- Carries the upright motor that turns a robot's base, and sets the height of its pinion.
- Datum: the turret's top pad, on the pinion's axis, x pointing away from the robot's turning axis. The pad has a 76 mm bore and four M10 threads, 22 mm deep, on a 94 mm circle at 45°.
- Motor: 180 mm square face, spigot 114.3 × 4 mm, four M12 screws on a 200 mm circle at 45°, 31 kg. An O-ring in its face needs a flat land from 119 to 128 mm diameter.
- The shaft ends 79 mm beyond the motor's face and must stand 48 mm below the pad. Its pinion, 65 mm across, goes in with the motor.
- Tooth force: up to 2 kN, 34 mm below the pad.
- Two M16 screws in the pad, at x −26, y ±84 mm, must stay reachable with a key.
- 200 a year; greasy inside, dusty outside.

The shaft sets the height: 79 − 48 = 31 mm from pad to motor face. Within that, the part must spread from a 94 mm screw circle to a 200 mm one. A ductile iron sand casting forms the neck and plate together and holds threads well; milling from both sides finishes it.

The plate is 18 mm thick, so M12 threads run right through it. It stands on a 120 mm neck. A 5 mm spigot centres the part in the pad, and a 114.3 mm bore centres the motor. The 68 mm bore lets the 65 mm pinion pass, so motor and pinion lift out together.

The M10 heads sit in counterbores 10 mm deep in the motor register's floor, clear of the motor.

Each side of the plate is cut back 18 mm over a width of 84 mm. Two of these cuts open the way to the M16 screws once the motor is off; its square face covers them while it is on. The remaining edge, 72 mm from the centre, still leaves the O-ring its land. The joint on the pad has no O-ring, so it is set with sealant to keep the grease in.

The part in FreeCAD (millimetres):

```python
"""J1 motor flange. Heights count from the robot's foot: the turret's pad lies at z = 368, and the pinion's axis is the z axis."""

import math
import FreeCAD as App
import Part
from FreeCAD import Vector

DRAFT = 1
PILOT_PLAY = 0.04
LEAD = 0.8  # lead-in of bores and spigots
CLEAR = {3: 3.4, 4: 4.5, 5: 5.5, 6: 6.6, 8: 9, 10: 11, 12: 13.5, 16: 17.5}
SINK = {5: 10, 6: 11, 8: 15, 10: 18, 12: 20, 16: 26}  # counterbores of cap screws
Z = Vector(0, 0, 1)


def polar(radius, angle):
    return (radius * math.cos(math.radians(angle)), radius * math.sin(math.radians(angle)))


def ring(circle, count):
    """Points on a bolt circle; the first lies half a step off the x axis."""
    return tuple(polar(circle / 2, 180 / count + 360 * k / count) for k in range(count))


# The servo motor's flange face
MOTOR_FRAME, MOTOR_FLANGE = 180, 18
MOTOR_SPIGOT, MOTOR_SPIGOT_H = 114.3, 4
MOTOR_SCREW, MOTOR_HOLES = 12, ring(200, 4)

J1_MOTOR_Z = 399
NECK_D, NECK_BORE, NECK_PILOT, NECK_SCREWS, NECK_SEAT, NECK_NOTCH = 120, 68, 76, ring(94, 4), 16, (84, 18)
TURRET_PAD = 368
SPIGOT_H = 5
NECK_PLATE, NECK_CORNER = J1_MOTOR_Z - MOTOR_FLANGE, 12


def rounded(w, h, radius, z):
    """The outline of an oblong with round corners, centred on the z axis."""
    x, y = w / 2 - radius, h / 2 - radius
    return Part.Wire([
        Part.makeCircle(radius, Vector(x, y, z), Z, 0, 90),
        Part.makeLine(Vector(x, h / 2, z), Vector(-x, h / 2, z)),
        Part.makeCircle(radius, Vector(-x, y, z), Z, 90, 180),
        Part.makeLine(Vector(-w / 2, y, z), Vector(-w / 2, -y, z)),
        Part.makeCircle(radius, Vector(-x, -y, z), Z, 180, 270),
        Part.makeLine(Vector(-x, -h / 2, z), Vector(x, -h / 2, z)),
        Part.makeCircle(radius, Vector(x, -y, z), Z, 270, 360),
        Part.makeLine(Vector(w / 2, -y, z), Vector(w / 2, y, z)),
    ])


def block(w, h, height, radius, taper):
    """An oblong boss or room standing on z = 0, narrowing by the taper."""
    inset = height * math.tan(math.radians(taper))
    return Part.makeLoft([rounded(w, h, radius, 0), rounded(w - 2 * inset, h - 2 * inset, radius - inset, height)], True, True)


def drill(d, top, bottom, at=((0, 0),)):
    """Round rooms between two heights."""
    return [Part.makeCylinder(d / 2, top - bottom, Vector(x, y, bottom)) for x, y in at]


# Plate and neck
plate = block(MOTOR_FRAME, MOTOR_FRAME, MOTOR_FLANGE, NECK_CORNER, DRAFT).translated(Vector(0, 0, NECK_PLATE))
neck_h = NECK_PLATE - TURRET_PAD
neck = Part.makeCone(NECK_D / 2 - neck_h * math.tan(math.radians(DRAFT)), NECK_D / 2, neck_h, Vector(0, 0, TURRET_PAD))
flange = plate.fuse(neck).removeSplitter()
root = max((e for e in flange.Edges if abs(e.CenterOfMass.z - NECK_PLATE) < 0.1), key=lambda e: e.Length)
flange = flange.makeFillet(3, [root])

# the plate is cut back between the motor's screws
notch = block(2 * NECK_NOTCH[1], NECK_NOTCH[0], MOTOR_FLANGE + 3, 12, -DRAFT).translated(Vector(MOTOR_FRAME / 2, 0, NECK_PLATE))
flange = flange.cut([notch.rotated(Vector(0, 0, 0), Z, angle) for angle in range(0, 360, 90)])

# Spigot that enters the turret
spigot_r, spigot_end = (NECK_PILOT - PILOT_PLAY) / 2, TURRET_PAD - SPIGOT_H
spigot = Part.makeCylinder(spigot_r, SPIGOT_H - LEAD, Vector(0, 0, spigot_end + LEAD))
spigot = spigot.fuse(Part.makeCone(spigot_r - LEAD, spigot_r, LEAD, Vector(0, 0, spigot_end)))
flange = flange.fuse(spigot).removeSplitter()

# Seat of the motor's spigot, with its lead-in
seat_floor = J1_MOTOR_Z - MOTOR_SPIGOT_H - 1
flange = flange.cut(drill(MOTOR_SPIGOT, J1_MOTOR_Z + 1, seat_floor))
flange = flange.cut(Part.makeCone(MOTOR_SPIGOT / 2, MOTOR_SPIGOT / 2 + LEAD, LEAD, Vector(0, 0, J1_MOTOR_Z - LEAD)))

# Way of the pinion, bolts with their counterbores, and the motor's threads
flange = flange.cut(drill(NECK_BORE, seat_floor + 1, spigot_end - 1))
flange = flange.cut(drill(CLEAR[10], seat_floor + 1, TURRET_PAD - 1, NECK_SCREWS))
flange = flange.cut(drill(SINK[10], seat_floor + 1, TURRET_PAD + NECK_SEAT, NECK_SCREWS))
flange = flange.cut(drill(MOTOR_SCREW, J1_MOTOR_Z + 1, NECK_PLATE - 3, MOTOR_HOLES))

result = flange.removeSplitter()
Part.show(result)
```
